Behind a gantry's beam a drag chain, 95 mm wide and 5 kg with its cables, must lie and roll. Two trays end to end fill the 2,000 mm between the housings, and one pattern must serve for both; 600 a year, in spatter. From the beam's rear face and underside, and the tray's middle, the beam has M5 threads 34 mm up, at 0 and 400 mm to each side; the chain's centre runs 60 mm back, on a floor 12 mm below the underside. Its fixed link takes M5 screws from below at 432.5 mm right, 42 and 78 mm back. M4 screws for hose clamps stand at 187.5, 217.5 and 247.5 mm right, and 43, 87 and 84 mm back.

The load is small: 50 N at 60 mm bends the sheet with under 10 MPa. So the tray is a channel of 1.5 mm DC01, laser-cut, bent twice and powder coated.

Each is 995 mm long, which leaves 10 mm over the pair. The front wall lies on the beam and ends 10 mm above its three screws. Their 6 mm holes forgive small errors in the beam's threads.

The floor is 114.5 mm wide between the walls. The chain has 11 mm in front, where it passes the screw heads, and 8.5 mm behind. The rear lip stands 40 mm above the floor, enough to keep the chain from walking off, and low enough for hoses to be led in over it.

Both trays get every hole, for the chain's link and for the three clamps, so there is only one piece to stock.

CAD program (CadQuery, mm):

```python
"""Chain tray. Two lengths lie end to end behind the beam; the chain and the clamps of hoses and lead are screwed to the left one.

The origin is at the middle of the tray's length, level with the beam's underside and 40 mm in front of its rear face; y runs back and z up."""

import cadquery as cq

SIDES = (-1, 1)
CLEAR = {3: 3.4, 4: 4.5, 5: 5.5, 6: 6.6, 8: 9, 12: 13.5}
BEAM_HALF = 40
BEAM_PORTS = [(-29, 34), (29, 34), (-16, 100), (29, 100)]
TRAY_L, TRAY_FLOOR, TRAY_BACK, TRAY_LIP = 995, -12, 156, 28
TRAY_X, TRAY_SCREWS = [s * TRAY_L / 2 for s in SIDES], [(k * 400, BEAM_PORTS[1][1]) for k in (-1, 0, 1)]
SHEET = 1.5
SHEET_R = 1.5
CHAIN_Y = 100
LINK = 70
CHAIN_SCREW_Y = 18
CHAIN_FIXED_X = -30
CLIP_REACH = 16
HOSE_CLAMPS, LEAD_CLAMP = [(-310, 99), (-280, 111)], (-250, 140)  # where the gas hoses and the torch lead are held in the tray


def chain_end_screws(pivot_x):
    return [(pivot_x - LINK / 2, CHAIN_Y + s * CHAIN_SCREW_Y) for s in SIDES]


TRAY_CLAMP_SIDES = (-1, 1, -1)
TRAY_CLAMP_SCREWS = [(x, y + s * CLIP_REACH) for s, (x, y) in zip(TRAY_CLAMP_SIDES, [*HOSE_CLAMPS, LEAD_CLAMP])]

front = BEAM_HALF + SHEET
top = TRAY_SCREWS[0][1] + 10

# the folded sheet
tray = (
    cq.Workplane("YZ")
    .polyline([
        (front, top),
        (front, TRAY_FLOOR),
        (TRAY_BACK, TRAY_FLOOR),
        (TRAY_BACK, TRAY_LIP),
        (TRAY_BACK + SHEET, TRAY_LIP),
        (TRAY_BACK + SHEET, TRAY_FLOOR - SHEET),
        (BEAM_HALF, TRAY_FLOOR - SHEET),
        (BEAM_HALF, top),
    ])
    .close()
    .extrude(TRAY_L / 2, both=True)
)
tray = tray.faces("<Z").edges("|X").fillet(SHEET_R + SHEET)
inner_bends = cq.selectors.BoxSelector(
    (-1, front - 0.5, TRAY_FLOOR - 0.5), (1, TRAY_BACK + 0.5, TRAY_FLOOR + 0.5)
)
tray = tray.edges("|X").edges(inner_bends).fillet(SHEET_R)

# screws to the beam
tray = (
    tray.copyWorkplane(cq.Workplane("XZ", origin=(0, BEAM_HALF, 0)))
    .pushPoints(TRAY_SCREWS)
    .hole(CLEAR[5] + 0.5, SHEET)
)

# screws of the clamps and of the chain's end
floor = cq.Workplane("XY", origin=(0, 0, TRAY_FLOOR))
tray = (
    tray.copyWorkplane(floor)
    .pushPoints([(x - TRAY_X[0], y) for x, y in TRAY_CLAMP_SCREWS])
    .hole(CLEAR[4], SHEET)
    .copyWorkplane(floor)
    .pushPoints(chain_end_screws(CHAIN_FIXED_X - TRAY_X[0]))
    .hole(CLEAR[5], SHEET)
)

result = tray
```
